Everything the wire feeder supplies enters the torch cable here: 350 A, gas and wire. X starts at the cable-side face.

- Cable connector: M18 × 1.5, 12 mm long, with an O-ring 15.5 × 1.5 at its root.
- Feeder socket: takes a Ø16 pin from X = 28 to 61.5.
- Housing: grips Ø24; one M4 screw from −Z at X = 21.
- Gas fitting: M6 from −Y at X = 21, on a flat 10 mm sealing washer.
- Wire liner, Ø4.5, pushed in from the feeder side. Its head is Ø7.7 from X = 35.5 and Ø8.8 from X = 42 to 46.5. An M4 set screw must lock it. An O-ring 4.5 × 2 ahead of the head keeps gas from leaking to the feeder and must survive fitting.
- Wire guide: M10 × 1, 11.6 mm long, in the front face.

300 a year; liners are changed often.

Brass suits current, threads and gas joints, and nearly all of the plug is round, so it is turned from bar. The body is Ø24 × 28 mm. Two flats 22 mm apart serve the spanner, and one of them seats the gas washer.

The liner's O-ring decides the inside. It measures 8.5 mm across and has to pass the M10 thread and the set screw's hole unharmed. So the way behind the thread is 9 mm wide, past the screw at X = 44. Only then does a 15° cone, 2.2 mm long, lead the ring into a 7.8 mm bore, which squeezes its cord by about 17%. The head's thinner nose pushes it home, and the screw bears on the head's thicker step.

A 5 mm throat stops the ring and lets the liner through. Behind it the bore is 7 mm, so gas flows round the liner. The pin keeps about 123 mm² at its narrowest, or 2.9 A/mm².

The part in build123d (millimetres):

```python
"""Power plug."""

from collections import namedtuple
from math import hypot, radians, tan
from build123d import *

PITCH = {2: 0.4, 3: 0.5, 4: 0.7, 5: 0.8, 6: 1, 8: 1.25, 10: 1.5}
EDGE = 0.5  # lead-in and edge chamfer
Round = namedtuple("Round", "outside inside grooves threads", defaults=((), ()))
Arc = namedtuple("Arc", "radius")
Groove = namedtuple("Groove", "x width root top")
Thread = namedtuple("Thread", "d pitch start end male")
GAS_BORE = 7
PORT_D = 18
PORT_L = 12
PORT_SEAL_L = 3
PORT_SEAL_D = 18.2
SPIGOT_BORE = 16
SPIGOT_L = 19
NOSE_BORE = 14
COUPLING_L = 41
COUPLING_BORE = [(0, PORT_SEAL_D, EDGE), (PORT_SEAL_L, PORT_SEAL_D), (PORT_SEAL_L, PORT_D), (PORT_L + 3, PORT_D), (PORT_L + 3, NOSE_BORE, EDGE),
                 (COUPLING_L - SPIGOT_L - EDGE, NOSE_BORE, 0.7), (COUPLING_L - SPIGOT_L - EDGE, SPIGOT_BORE), (COUPLING_L, SPIGOT_BORE, 0.8)]
PORT_RELIEF, PORT_THREAD = Groove(PORT_L, 3, PORT_D + 0.4, PORT_D), Thread(PORT_D, 1.5, PORT_SEAL_L, PORT_L, False)
PLUG_BODY_D = 24
PLUG_BODY_L = 28
PLUG_PIN_D = 16
POWER_PLUG_L = 61.5
PLUG_PORT_X = 21
PLUG_FLAT = 11
LINER_HEAD_D = 7.8
LINER_HEAD_X = 35.5
LINER_HEAD_L = 11
LINER_SCREW_X = 44
PLUG_TAP = 5.2
PLUG_THREAD_X, LINER_SEAL_X = LINER_HEAD_X + LINER_HEAD_L + 1.6, LINER_HEAD_X - 2.6
LINER_WAY_X, LINER_WAY_D, SEAL_LEAD_IN = 41.5, 9, 15
SEAL_LEAD_IN_L = (LINER_WAY_D - LINER_HEAD_D) / 2 / tan(radians(SEAL_LEAD_IN))
POWER_PLUG = Round(
    [(0, PLUG_BODY_D, EDGE), (PLUG_BODY_L, PLUG_BODY_D, EDGE), (PLUG_BODY_L, PLUG_PIN_D), (POWER_PLUG_L, PLUG_PIN_D, 1)],
    [*COUPLING_BORE[:4], (PORT_L + 3, GAS_BORE), (PLUG_BODY_L, GAS_BORE), (PLUG_BODY_L, 5), (LINER_SEAL_X, 5), (LINER_SEAL_X, LINER_HEAD_D), (LINER_WAY_X - SEAL_LEAD_IN_L, LINER_HEAD_D),
     (LINER_WAY_X, LINER_WAY_D), (PLUG_THREAD_X, LINER_WAY_D), (PLUG_THREAD_X, 10), (POWER_PLUG_L, 10, 0.3)],
    [PORT_RELIEF], [PORT_THREAD, Thread(10, 1, POWER_PLUG_L, PLUG_THREAD_X, False)])


def outline(corners, inside=False):
    """One side of a turned body as points (x, diameter, radius of the arc that ends there), with its chamfers."""
    points = [c for c in corners if not isinstance(c, Arc)]
    arcs = {b: a.radius for a, b in zip(corners, corners[1:]) if isinstance(a, Arc)}
    face = 2 if inside else -2
    near = [(points[0][0], points[0][1] + face), *points, (points[-1][0], points[-1][1] + face)]
    line = []
    for before, point, after in zip(near, points, near[2:]):
        x, d, *leg = point
        if not leg:
            line.append((x, d, arcs.get(point, 0)))
        for other in (before, after) if leg else ():
            share = leg[0] / hypot(other[0] - x, (other[1] - d) / 2)
            line.append((x + (other[0] - x) * share, d + (other[1] - d) * share, 0))
    return line


def half_section(body):
    """The sketch that is revolved about X: outside, bore and grooves."""
    outer = outline(body.outside)
    inner = outline(body.inside, True) if body.inside else [(outer[0][0], 0, 0), (outer[-1][0], 0, 0)]
    with BuildSketch() as sketch:
        with BuildLine():
            for side in (outer, inner):
                for (x0, d0, _), (x1, d1, radius) in zip(side, side[1:]):
                    RadiusArc((x0, d0 / 2), (x1, d1 / 2), radius) if radius else Line((x0, d0 / 2), (x1, d1 / 2))
            for end in (0, -1):
                Line((outer[end][0], outer[end][1] / 2), (inner[end][0], inner[end][1] / 2))
        make_face()
        for groove in body.grooves:
            with Locations((groove.x + groove.width / 2, (groove.root + groove.top) / 4)):
                Rectangle(groove.width, abs(groove.top - groove.root) / 2, mode=Mode.SUBTRACT)
    return sketch.sketch


def facing(at, way):
    """A place whose Z points the given way: the mouth of a hole, or the seat of a screw."""
    return Location(Plane(at, z_dir=way))


def tapped_hole(size, depth):
    """A blind thread, with its core hole two pitches deeper."""
    Hole(size / 2, depth)
    Hole((size - PITCH[size]) / 2, depth + 2 * PITCH[size])


def flats(across, start, length, turns=(0, 180)):
    """Flats along X; at turn 0 one faces +Z."""
    with Locations(*[Rot(turn, 0, 0) * Pos(start, 0, across / 2) for turn in turns]):
        Box(length, 2 * across, across, align=(Align.MIN, Align.CENTER, Align.MIN), mode=Mode.SUBTRACT)


Y = Vector(0, 1, 0)
Z = Vector(0, 0, 1)

with BuildPart() as part:
    revolve(half_section(POWER_PLUG), Axis.X)
    flats(2 * PLUG_FLAT, PORT_L + 3, PLUG_BODY_L, turns=(90, 270))
    with Locations(facing((PLUG_PORT_X, -PLUG_FLAT, 0), -Y)):
        Hole(6 / 2, PLUG_FLAT)
    with Locations(facing((LINER_SCREW_X, -PLUG_PIN_D / 2, 0), -Y)):
        Hole(4 / 2, PLUG_PIN_D / 2)
    with Locations(facing((PLUG_PORT_X, 0, -PLUG_BODY_D / 2), -Z)):
        tapped_hole(4, PLUG_TAP)

result = part.part
```
